Design the turning piece in the base of a monitor stand, which the column plugs into. Heights are from the desk, other positions from the swivel axis.

- Below: a fixed plate, top at 9 mm, underside at 6 mm, carries a 1.2 mm glide ring with a 66.8 mm bore, chamfered 0.4 mm at its top. A slot 6.6 mm wide, 53 mm in front of the axis, is to stop the swivel at 45 degrees each way.
- A retainer under the plate meets your piece at 6.8 mm with four M4 screws at (±23, ±14).
- The column's foot stands at 13.2 mm. It reaches from 27 to 11.5 mm behind the axis. In front of it are two lips, 57 mm apart, which stand at the same height and end 9 mm behind the axis. It must go in one way only.
- An M6 thumb screw with a 4.6 mm neck pulls the foot down from below, 18 mm behind the axis, and must not fall out.
- A shell behind the foot starts at 18.4 mm; a cap leaves a 120 mm circle.

The monitor puts 5 N m on the foot. Yearly need: 100,000.

Hub, stop and column seat all have to keep their places to each other, so I cast them in one piece of A380 aluminium and only drill and tap it. The disc is 117 mm across and 3 mm thick, with a flat on its rim for the gate.

The 66.4 mm hub runs in the ring with 0.2 mm a side. It is hollowed to a wall of about 2.4 mm, and four bosses give the M4 screws 6.4 mm of metal. A 6.1 mm lug reaches through the slot to the plate's underside.

Two jaws take the foot with 0.2 mm of play on each face. The front one is 56 mm wide and 14 mm high, so it enters only between the lips. The rear one is 4.3 mm high and stays under the shell.

The screw's hole is tapped M6: its thread is screwed through once, and then the thin neck turns freely. The 5 N m pulls on that screw with about 560 N.

The part in CadQuery (millimetres):

```python
"""Swivel disc. The origin is on the swivel axis at the disc's underside, 10.2 mm above the desk; y points to the front."""

from math import radians, tan
import cadquery as cq

DRAFT = 1
SHEET = 2  # sheet thickness of the retainer and the column
PLATE_Z = 6
PLATE_T = 3
GLIDE_T = 1.2
HUB_D = 66.4
DISC_D, DISC_T, LUG_R, LUG_D = 117, 3, 53, 6
DISC_Z = PLATE_Z + PLATE_T + GLIDE_T
WAVE_H = 1
RETAINER_SEAT_H = 3
RETAINER_Z = PLATE_Z - GLIDE_T - WAVE_H - SHEET
HUB_Z = RETAINER_Z + SHEET + RETAINER_SEAT_H
HUB_SCREWS = [(x, y) for x in (-23, 23) for y in (-14, 14)]
SPINE_W = 79
SPINE_D = 18
SPINE_Y = -27
LIP = 11
WEB_Y, RAIL_Y = SPINE_Y + SHEET, SPINE_Y + SPINE_D / 2
FOOT_D = 13.5
JAWS = [(WEB_Y + FOOT_D + 1.8, SPINE_W - 2 * LIP - 1, 3.2, 14), (SPINE_Y - 1.5, 36, 2.6, 4.3)]


def post(d, z0, z1, draft, x=0, y=0):
    """A round that is d across at z0 and narrows toward z1."""
    high = abs(z1 - z0)
    cone = cq.Solid.makeCone(
        d / 2, d / 2 - high * tan(radians(draft)), high, cq.Vector(x, y, z0), cq.Vector(0, 0, z1 - z0)
    )
    return cq.Workplane(obj=cone)


def slab(length, width, r, z0, z1, draft=DRAFT, y=0):
    """A block with round corners that is length x width at z0 and narrows toward z1."""
    outline = cq.Sketch().rect(length, width).vertices().fillet(r)
    return cq.Workplane("XY", origin=(0, y, z0)).placeSketch(outline).extrude(z1 - z0, taper=draft)


def swivel_casting():
    hub = HUB_Z - DISC_Z
    disc = (
        post(DISC_D, 0, DISC_T, 2)
        .union(slab(14, 6, 1.5, 0, DISC_T, y=DISC_D / 2 - 3))  # flat for the gate
        .union(post(HUB_D, 0, hub, 2.2))
        .cut(post(HUB_D - 5, hub, 0, 4.5))
    )
    for x, y in HUB_SCREWS:
        disc = disc.union(post(10.5, 0, hub, 4.5, x, y))
    reach = HUB_D / 2 + 1
    disc = disc.edges(
        cq.selectors.BoxSelector((-reach, -reach, -0.1), (reach, reach, 0.1), boundingbox=True)
    ).fillet(0.6)

    disc = disc.union(post(LUG_D + 0.1, 0, -GLIDE_T - PLATE_T, 3, y=LUG_R))
    reach = LUG_D / 2 + 1
    disc = disc.edges(
        cq.selectors.BoxSelector((-reach, LUG_R - reach, -0.1), (reach, LUG_R + reach, 0.1), boundingbox=True)
    ).fillet(0.6)

    for y, wide, thick, high in JAWS:
        disc = disc.union(slab(wide, thick, 0.8, DISC_T, DISC_T + high, 1.5, y))
    return disc


result = (
    swivel_casting()
    .copyWorkplane(cq.Workplane("XY", origin=(0, 0, DISC_T)))
    .pushPoints(HUB_SCREWS)
    .hole(4)  # M4
    .pushPoints([(0, RAIL_Y)])
    .hole(6)  # M6, which keeps the base screw captive
)
```
